Inside a robot's column, a cable bundle 22 mm thick rises along the turning axis and must be held where its twisted stretch ends. The holder rests on two M8 standoffs, 69 mm to either side of the axis. On top it carries a split clamp of 84 × 50 mm, whose two M6 screws stand 32 mm to either side, in line with the standoffs, and reach 6 mm below the clamp. A plastic sleeve, 72 mm inside and 100 mm outside, ends 1.5 mm beneath and must not climb out. A motor stands 63 mm behind the axis. The cables are already laid when the holder goes in. 800 are made a year.

Since the cables come first, a closed ring can't be threaded on. The bracket is therefore open to the front, away from the motor, by a slot 30 mm wide that passes the 22 mm bundle and ends in a half circle round the axis.

It is laser-cut from 8 mm S235. The clamp's screws get threads in the plate itself, and their 6 mm of reach stays inside it, clear of the sleeve. The plate is 88 mm wide in the middle, which keeps 19 mm from the motor, and tapers towards the standoffs, 164 mm from end to end. To both sides of the slot it lies over the sleeve's rim and so keeps the sleeve down.

CAD program (FreeCAD, mm):

```python
"""Cable bracket. Open to one side, so that it goes round the laid cables."""

import math

import FreeCAD as App
import Part
from FreeCAD import Vector

CLEARANCE = {3: 3.4, 4: 4.5, 5: 5.5, 6: 6.6, 8: 9, 10: 11, 12: 13.5, 16: 17.5, 24: 26}  # ISO 273, medium


class Bolts:
    """A set of socket screws: size, length, spots, and the spot of the dowel that clocks the joint."""
    def __init__(self, m, length, spots, dowel=()):
        self.m = m
        self.length = length
        self.spots = spots
        self.dowel = dowel


TRUNK_D = 22
BRACKET_T = 8
BRACKET_BOLTS = Bolts(8, 20, ((0, 69), (0, -69)))
COLLAR_BOLTS = Bolts(6, 45, ((32, 0), (-32, 0)))
BRACKET = ((44, 28, 10), (13, 82, 10), (-13, 82, 10), (-44, 28, 10), (-44, -28, 10), (-13, -82, 10), (13, -82, 10), (44, -28, 10))
BRACKET_THREADS = tuple(spot[::-1] for spot in COLLAR_BOLTS.spots)


def outline(corners):
    """A face through corners (x, y, radius)."""
    points = [Vector(x, y, 0) for x, y, radius in corners]
    arcs = []
    for i, (x, y, radius) in enumerate(corners):
        corner = points[i]
        back = (points[i - 1] - corner).normalize()
        ahead = (points[(i + 1) % len(points)] - corner).normalize()
        half = back.getAngle(ahead) / 2
        reach = radius / math.tan(half)
        inward = (back + ahead).normalize()
        middle = corner + inward * (radius / math.sin(half) - radius)
        arcs.append((corner + back * reach, middle, corner + ahead * reach))
    edges = []
    for i, arc in enumerate(arcs):
        edges.append(Part.Arc(*arc).toShape())
        edges.append(Part.LineSegment(arc[2], arcs[(i + 1) % len(arcs)][0]).toShape())
    return Part.Face(Part.Wire(edges))


def plate(flat, thickness, *holes):
    """A flat piece with round holes, each (d, spots)."""
    piece = flat.extrude(Vector(0, 0, thickness))
    for d, spots in holes:
        for x, y in spots:
            piece = piece.cut(Part.makeCylinder(d / 2, thickness + 2, Vector(x, y, -1)))
    return piece


def clear(bolts):
    return CLEARANCE[bolts.m], bolts.spots


way_in_d = TRUNK_D + 8
way_in = Part.makeCylinder(way_in_d / 2, BRACKET_T + 2, Vector(0, 0, -1)).fuse(
    Part.makeBox(60, way_in_d, BRACKET_T + 2, Vector(0, -way_in_d / 2, -1))
).removeSplitter()

result = plate(outline(BRACKET), BRACKET_T, clear(BRACKET_BOLTS), (6, BRACKET_THREADS)).cut(way_in).removeSplitter()
Part.show(result)
```
